Top cover of a robot's stand, with the operator's controls. Datum: the cabinet's middle; x toward the operator's end.

The cabinet is 1,584 × 254; light strips 6 thick run along its long sides, just under the cover. A steel plate beneath has M5 threads at x = -730, -390, -225, 300 and 640, y = ±100. The arm's round pad, 190 across at (-85, 0), stands 4 above that plate, and the arm's foot, also 190 across, must rest on the pad alone.

Controls: 22 mm buttons at (755, 52) and (760, -70); a display at (675, -5), whose body is 80 × 104 (x × y), with M3 screws at ±44 and ±56. A hose support sits at (235, -30): its wires pass a bush for a 25 hole, and its M5 screws go through to the plate at x = 75 and 365.

Jars may drip on it, and sleeves brush over it. 80 a year.

The pad settles the thickness: 4 mm lies flush with it, but for the coat. A 192 opening leaves 1 mm round the pad and the foot, so the foot never bears on the cover.

Flat aluminium 5052, laser cut and powder coated, doesn't rust where drips find a scratch. At 1,600 × 266 it is flush with the light strips and overhangs each end by 8. The corners have a 6 mm radius, and the cut edges get a 0.3 chamfer for the sleeves' sake; the program draws them square.

Ten countersunk M5 screws hold it. Their heads need 3.1 of depth, so they sink fully into 4 mm and leave nothing to catch a cloth.

Buttons get 22.3 holes, the display a window of 80.6 × 104.6 with four 3.4 holes. The hose support's wires pass a 25 hole, and its screws go through 5.5 holes into the steel below, so the hose doesn't pull on the cover.

CAD program (CadQuery, mm):

```python
"""Stand deck."""

import cadquery as cq

CLEAR = {3: 3.4, 4: 4.5, 5: 5.5, 6: 6.6, 8: 9, 12: 13.5}
SUNK_HEAD = {3: 6.72, 4: 8.96, 5: 11.2, 12: 26.88}
CABLE_HOLE = 25  # cable ways in the cabinets, lined with a bush
DECK_T = 4
DISPLAY_L = 120
DISPLAY_W = 96
DISPLAY_RIM = 8
BUTTON_HOLE = 22.3  # IEC 60947-5-1
STAND_DECK_L = 1600
STAND_DECK_W = 266
STAND_DECK_SCREWS = [(x, y) for x in (-730, -390, -225, 300, 640) for y in (-100, 100)]
ARM_X = -85
STAND_STOP, STAND_RESET, STAND_DISPLAY = (755, 52), (760, -70), (675, -5)
HOSE_FOOT_AT = (235, -30)
HOSE_FOOT_SCREWS = (-160, 130)
FOOT_D = 190


def hose_foot_screws():
    return [(HOSE_FOOT_AT[0] + x, HOSE_FOOT_AT[1]) for x in HOSE_FOOT_SCREWS]


display_window = (
    cq.Workplane("XY")
    .center(*STAND_DISPLAY)
    .rect(DISPLAY_W - 2 * DISPLAY_RIM + 0.6, DISPLAY_L - 2 * DISPLAY_RIM + 0.6)
    .extrude(DECK_T, both=True)
    .edges("|Z")
    .fillet(2)
)

deck = (
    cq.Workplane("XY")
    .rect(STAND_DECK_L, STAND_DECK_W)
    .extrude(-DECK_T)
    .edges("|Z")
    .fillet(6)
    .cut(display_window)
    .pushPoints([(ARM_X, 0)])
    .hole(FOOT_D + 2)
    .pushPoints([HOSE_FOOT_AT])
    .hole(CABLE_HOLE)
    .pushPoints([STAND_STOP, STAND_RESET])
    .hole(BUTTON_HOLE)
    .pushPoints(hose_foot_screws())
    .hole(CLEAR[5])
    .pushPoints(STAND_DECK_SCREWS)
    .cskHole(CLEAR[5], SUNK_HEAD[5], 90, depth=DECK_T + 1)
    .pushPoints(
        [
            (
                STAND_DISPLAY[0] + a * (DISPLAY_W - DISPLAY_RIM) / 2,
                STAND_DISPLAY[1] + b * (DISPLAY_L - DISPLAY_RIM) / 2,
            )
            for a in (-1, 1)
            for b in (-1, 1)
        ]
    )
    .hole(CLEAR[3])
)

result = deck
```
